The belt motor of a tabletop conveyor needs a mount that holds it in line with the drive roller. It is a NEMA 23 stepper, with a 38.1 mm pilot and four M4 bolts on a 47.14 mm square. It weighs 0.7 kg, is 54 mm long, and its axis lies 174.5 mm above the table. The only support is an upright steel angle, 48 mm wide, with four M5 bolts. They stand 26 mm apart sideways, centred 41 mm to one side of the motor's axis, at 56 and 105 mm above the table. A flexible coupling takes small errors of alignment. The motor reacts with up to 1.26 N m, and a passer-by may pull or knock it along its axis with 50 N. One a year, used indoors.

Motor face and angle are both flat and upright, so one flat plate joins them, with no bend to spoil the alignment. It is 114 × 205 × 4 mm, laser-cut from aluminium 5052-H32, and reaches from 3 mm above the table to 5 mm above the motor. With its lower edge level with the underside of the conveyor's feet, the plate couldn't be lowered to line up the shafts, and the conveyor would rock on it if it sat at all low. The play of the M5 bolts in plate and angle lets it down by 0.5 mm at most, so at least 2.5 mm of the gap remains.

The knock sets the thickness. 50 N acts 69.5 mm above the upper M5 bolts, which makes 3.5 N m. If only the 48 mm in front of the angle carries it, less two 5.5 mm holes, the stress is 3500 / (37 × 4² / 6) = 35 MPa, well under the alloy's yield of about 190 MPa. At 2 mm the stress would be four times as much, and the plate would give eight times as far.

The pilot hole is 38.4 mm, so the motor centres within 0.15 mm. The M4 holes are 4.5 mm and the M5 holes 5.5 mm, which leaves a little room to line up the shafts before tightening.

The part in FreeCAD (millimetres):

```python
"""Motor plate, drawn lying flat: y is the height above the table, x = 0 is the plate's middle, 8 mm from the motor's axis, and z = 0 is the face against the angle."""

import FreeCAD as App
import Part
from FreeCAD import Vector

SIDES = (-1, 1)  # left and right, or below and above
CLEAR = {3: 3.4, 4: 4.5, 5: 5.5, 6: 6.6, 8: 9}
BOARD_T = 20
BASE_Z = 2 * BOARD_T
ROLLER_Z = 174.5
DRIVE_X = 1265
MOTOR_HOLES = 47.14
MOTOR_PILOT = 38.1
MOTOR_BOLTS = [(u * MOTOR_HOLES / 2, v * MOTOR_HOLES / 2) for u in SIDES for v in SIDES]
MOTOR_PLATE_X = 1257
MOTOR_PLATE = (114, 205, 4)
MOTOR_PLATE_GAP = 3  # under the plate, so that it can be lowered and never stands on the table
MOTOR_ANGLE_X = 1224
MOTOR_ANGLE_BOLTS = [(x, z) for z in (16, 65) for x in (-13, 13)]


def hole(x, y, diameter):
    return Part.makeCylinder(diameter / 2, MOTOR_PLATE[2] + 2, Vector(x, y, -1))


plate = Part.makeBox(*MOTOR_PLATE, Vector(-MOTOR_PLATE[0] / 2, MOTOR_PLATE_GAP, 0))
corners = [e for e in plate.Edges if e.BoundBox.ZLength > MOTOR_PLATE[2] / 2]
plate = plate.makeFillet(2, corners)

motor_x = DRIVE_X - MOTOR_PLATE_X
angle_x = MOTOR_ANGLE_X - MOTOR_PLATE_X
holes = [hole(motor_x, ROLLER_Z, MOTOR_PILOT + 0.3)]  # NEMA 23 face
holes += [hole(motor_x + x, ROLLER_Z + y, CLEAR[4]) for x, y in MOTOR_BOLTS]
holes += [hole(angle_x + x, BASE_Z + z, CLEAR[5]) for x, z in MOTOR_ANGLE_BOLTS]

result = plate.cut(holes)
Part.show(result)
```
